An onboard camera must turn left and right on a small servo, and this part joins them. The servo's shaft is vertical; its arm is 1.5 mm thick, points aft, and tapers from 5.2 mm across at its round 6.8 mm hub to 3.6 mm at its rounded end, centred 9 mm out. An M2 screw goes down into the shaft's centre. The camera is 19 mm wide and high and 14 mm deep, with an M2 thread in the middle of each side; those threads lie 14.5 mm above the arm's middle, over the shaft. The assembly carries up to 45 g at 6 g, swings 90 degrees each way, and works in sun and wind. 200 a year are wanted.

45 g at 6 g is only 2.6 N, so stiffness and fit matter more than strength. I make a U-shaped bracket, printed in ASA: it needs no tool and stands the sun.

It prints lying on its flat back. Each layer then runs through the floor and up both cheeks, so a sideways load doesn't pull the layers apart at the corners.

The floor is 22.8 x 14 mm and 2.9 mm thick. A pocket in its underside follows the servo's arm with 0.1 mm of play. The arm's shape turns the cradle, and the centre screw only holds it down. Over the arm 1.65 mm of material remains under the screw's head, and the head clears the camera by 1 mm.

The cheeks are 1.8 mm thick and 19.2 mm apart, for the 19 mm camera. Each has a 2.4 mm hole for its M2 screw, in a rounded boss of 3.5 mm radius. Below the boss, the front edge slopes forward to the floor.

The model, in FreeCAD:

```python
"""Camera cradle. Keyed on the pan servo's arm, which points aft."""

import math

import FreeCAD as App
import Part
from FreeCAD import Vector

PLAY = 0.1  # round the servo's arm, and at each side of the camera
M2_CLEAR = 2.4
ARM, ARM_T = 9, 1.5
CAMERA_W = 19
CAMERA_Z = 14.5
CRADLE_FLOOR, CHEEK = (-0.5, 2.4), 1.8


def arm_solid(height, gap=0):
    hub = Part.makeCylinder(3.4 + gap, height)
    blade = Part.Face(Part.makePolygon([
        Vector(0, -2.6 - gap, 0),
        Vector(ARM, -1.8 - gap, 0),
        Vector(ARM, 1.8 + gap, 0),
        Vector(0, 2.6 + gap, 0),
        Vector(0, -2.6 - gap, 0),
    ])).extrude(Vector(0, 0, height))
    tip = Part.makeCylinder(1.8 + gap, height, Vector(ARM, 0, 0))
    return hub.multiFuse([blade, tip]).removeSplitter()


def cheek(x):
    top = CAMERA_Z + 3.5
    sides = Part.makePolygon([
        Vector(x, 0, top),
        Vector(x, 7, top),
        Vector(x, 7, high),
        Vector(x, -7, high),
        Vector(x, -3.5, CAMERA_Z),
    ])
    d = 3.5 * math.sqrt(0.5)
    corner = Part.Arc(Vector(x, -3.5, CAMERA_Z), Vector(x, -d, CAMERA_Z + d), Vector(x, 0, top))
    plate = Part.Face(Part.Wire(sides.Edges + [corner.toShape()])).extrude(Vector(CHEEK, 0, 0))
    return plate.cut(Part.makeCylinder(M2_CLEAR / 2, CHEEK + 2, Vector(x - 1, 0, CAMERA_Z), Vector(1, 0, 0)))


low, high = CRADLE_FLOOR
width = CAMERA_W + 2 * (PLAY + CHEEK)
cradle = Part.makeBox(width, 14, high - low, Vector(-width / 2, -7, low))
cradle = cradle.multiFuse([
    cheek(CAMERA_W / 2 + PLAY),
    cheek(-CAMERA_W / 2 - PLAY - CHEEK),
]).removeSplitter()

arm = arm_solid(ARM_T / 2 - low, PLAY)
arm.Placement = App.Placement(Vector(0, 0, low), App.Rotation(Vector(0, 0, 1), 90))
cradle = cradle.cut(arm)
cradle = cradle.cut(Part.makeCylinder(M2_CLEAR / 2, 10, Vector(0, 0, -5)))

result = cradle
Part.show(result)
```
